A robot's depth camera looks out through an upright oval window, 92 x 26 mm, in a 3 mm ASA door, and this part frames the window and carries the flat pane behind it. The pane's upright front face is the datum: at the window's centre the door's outside lies 8.7 mm ahead of it, leans forward by 2.7° toward the top and is bowed sideways to a 235 mm radius; the camera's three openings lie on the window's upright centre line, at its middle and 25 mm above and below, 3 to 4 mm behind the datum, and see 87° upright and 58° across. Door slams and peroxide wipes are its only loads, and the firm needs 200 a year.

A flat pane has to meet a door that leans and bows, so the bezel is a wedge. Its back is flat; its flange follows the inside of the door and grows from about 3 mm thick at the bottom to 8 mm at the top. The flange is 100 x 34 mm and overlaps the window by 4 mm all round for glue.

The middle fills the window with 0.25 mm of play and ends 0.2 mm behind the door's outside: the flange is drawn touching the door, and the glue sets the bezel back by that much.

The opening starts at 77 x 11 mm and flares by nearly 29° to each side, as the camera's view across does. At the door's face the view from the outer openings' centres reaches at most 39 mm up and down, and the opening at least 41 mm.

I print it in ASA, like the door, on its flat back. Every face then narrows or flares upward without support, and the odd wedge costs no tool.

The part in FreeCAD (millimetres):

```python
"""Gauge bezel, the frame of the camera's window.

Drawn in the robot's coordinates: -y is forward and z is up. The flat back is drawn at y = -218,
and the window's centre at x = 0, z = 667; the glue sets the back, and the pane's front face with it, at y = -217.8.
"""

import FreeCAD as App
import Part
from FreeCAD import Vector
from math import cos, radians, sin

WALL = 3
NOSE_CREASE = (-242, 995)  # y, z
NOSE_CROWN_R, NOSE_LEAN = 235, 2.7
GAUGE_Z, GAUGE = 667, (92, 26)
GAUGE_BACK = 218


def nose(wall):
    """The nose's crowned front below the crease, a leaning cylinder."""
    lean = radians(NOSE_LEAN)
    outward = Vector(0, -cos(lean), -sin(lean))
    down = Vector(0, sin(lean), -cos(lean))
    return Part.makeCylinder(NOSE_CROWN_R - wall, 700, Vector(0, *NOSE_CREASE) - outward * NOSE_CROWN_R, down)


def slot(margin, depth=0):
    """An upright slot, the gauge's size plus a margin, at a depth forward of the back."""
    length, width = GAUGE[0] + margin, GAUGE[1] + margin
    r = width / 2
    y = -GAUGE_BACK - depth
    top = GAUGE_Z + (length - width) / 2
    bottom = GAUGE_Z - (length - width) / 2
    return Part.Wire([
        Part.Arc(Vector(r, y, top), Vector(0, y, top + r), Vector(-r, y, top)).toShape(),
        Part.LineSegment(Vector(-r, y, top), Vector(-r, y, bottom)).toShape(),
        Part.Arc(Vector(-r, y, bottom), Vector(0, y, bottom - r), Vector(r, y, bottom)).toShape(),
        Part.LineSegment(Vector(r, y, bottom), Vector(r, y, top)).toShape(),
    ])


def extruded(wire, amount):
    return Part.Face(wire).extrude(Vector(0, -amount, 0))


flange = extruded(slot(8), 20).common(nose(WALL))
part = extruded(slot(-0.5), 20).common(nose(0))
part = part.fuse(flange).removeSplitter()
part = part.cut(extruded(slot(-15), 1))
part = part.cut(Part.makeLoft([slot(-15, 1), slot(-3, 12)], True, True))

result = part.removeSplitter()
Part.show(result)
```
